Job: take the current from a battery pack's plus pole straight to the circuit board behind a partition, with no wire.

Datum: cell axis at the back face of the piece; x across, y up, z toward the cell, mm.
- AA cell's plus pole, up to 5.5 in diameter, at z 1.3, pressing with up to 6.5 N.
- Slots in the plastic body, 9.2 apart at their ends, 0.6 wide, open at the top, from y -4 to 4. Lips cover 0.8 of each side.
- Partition directly behind, 1.3 thick, with a notch 2.2 wide at x 2.7 whose floor is at y 4. A cover closes it at y 5.8.
- Board: top face y 1.5, underside 0.5, with a 1.6 hole at x 2.7, z -3.65, soldered from above.

It drops in from above. 20 mA; 200,000 a year.

Plate and connection are one stamping of 0.5 mm DC01 steel, nickel plated, which saves a wire and a solder joint.

The plate is 9 x 8 mm. A 0.4 mm tooth on each side bites 0.3 mm into the slot's end and holds it. An embossed button 0.8 mm high, with a 3 mm flat top, meets the pole at z 1.3.

From the plate's top edge a tag 1.2 mm wide rises, turns back over the partition and drops into the board. Its arch peaks at y 5.5, so it passes 1.0 mm above the notch's floor and 0.3 mm under the cover. Both bends have a 0.5 mm inner radius, equal to the strip's thickness, so the steel does not crack.

The tag's end goes 1.3 mm through the board and is soldered on top. Plate and tag both point downward, so one push from above seats them together.

The model, in CadQuery:

```python
"""Plus contact."""

import cadquery as cq

strip_t, plate_w, plate_h, plate_r = 0.5, 9, 8, 1
pip_d, pip_h = 3, 0.8
tooth_w, tooth_h = 1, 0.4  # a barb on each edge of a plate bites 0.3 into the end of its slot
tag_w, tag_bend_r, tag_x, tag_reach, tag_rise, tag_tip = 1.2, 0.5, 2.7, 3.4, 0.5, -0.8

plate = cq.Workplane("XY").box(plate_w, plate_h, strip_t, centered=(True, True, False)).edges("|Z").fillet(plate_r)
teeth = (
    cq.Workplane("XY")
    .polyline([
        (plate_w / 2, -tooth_w / 2),
        (plate_w / 2 + tooth_h, 0),
        (plate_w / 2, tooth_w / 2),
        (-plate_w / 2, tooth_w / 2),
        (-plate_w / 2 - tooth_h, 0),
        (-plate_w / 2, -tooth_w / 2),
    ])
    .close()
    .extrude(strip_t)
)

# embossed pip for plus poles
pip = cq.Workplane(obj=cq.Solid.makeCone(pip_d / 2 + pip_h, pip_d / 2, pip_h))
plate = plate.union(teeth).union(pip.translate((0, 0, strip_t))).cut(pip)

# its tag arches over the partition and down into the board
crown = plate_h / 2 + tag_rise + tag_bend_r + strip_t / 2
back = -tag_reach - strip_t / 2
outer_r = tag_bend_r + strip_t
tag = (
    cq.Workplane("YZ")
    .workplane(offset=tag_x)
    .moveTo(plate_h / 2, strip_t)
    .lineTo(plate_h / 2 + tag_rise, strip_t)
    .tangentArcPoint((outer_r, -outer_r))
    .lineTo(crown + strip_t / 2, back - strip_t / 2 + outer_r)
    .tangentArcPoint((-outer_r, -outer_r))
    .lineTo(tag_tip, back - strip_t / 2)
    .lineTo(tag_tip, back + strip_t / 2)
    .lineTo(plate_h / 2 + tag_rise, back + strip_t / 2)
    .tangentArcPoint((tag_bend_r, tag_bend_r))
    .lineTo(crown - strip_t / 2, -tag_bend_r)
    .tangentArcPoint((-tag_bend_r, tag_bend_r))
    .lineTo(plate_h / 2, 0)
    .close()
    .extrude(tag_w / 2, both=True)
)

result = plate.union(tag)
```
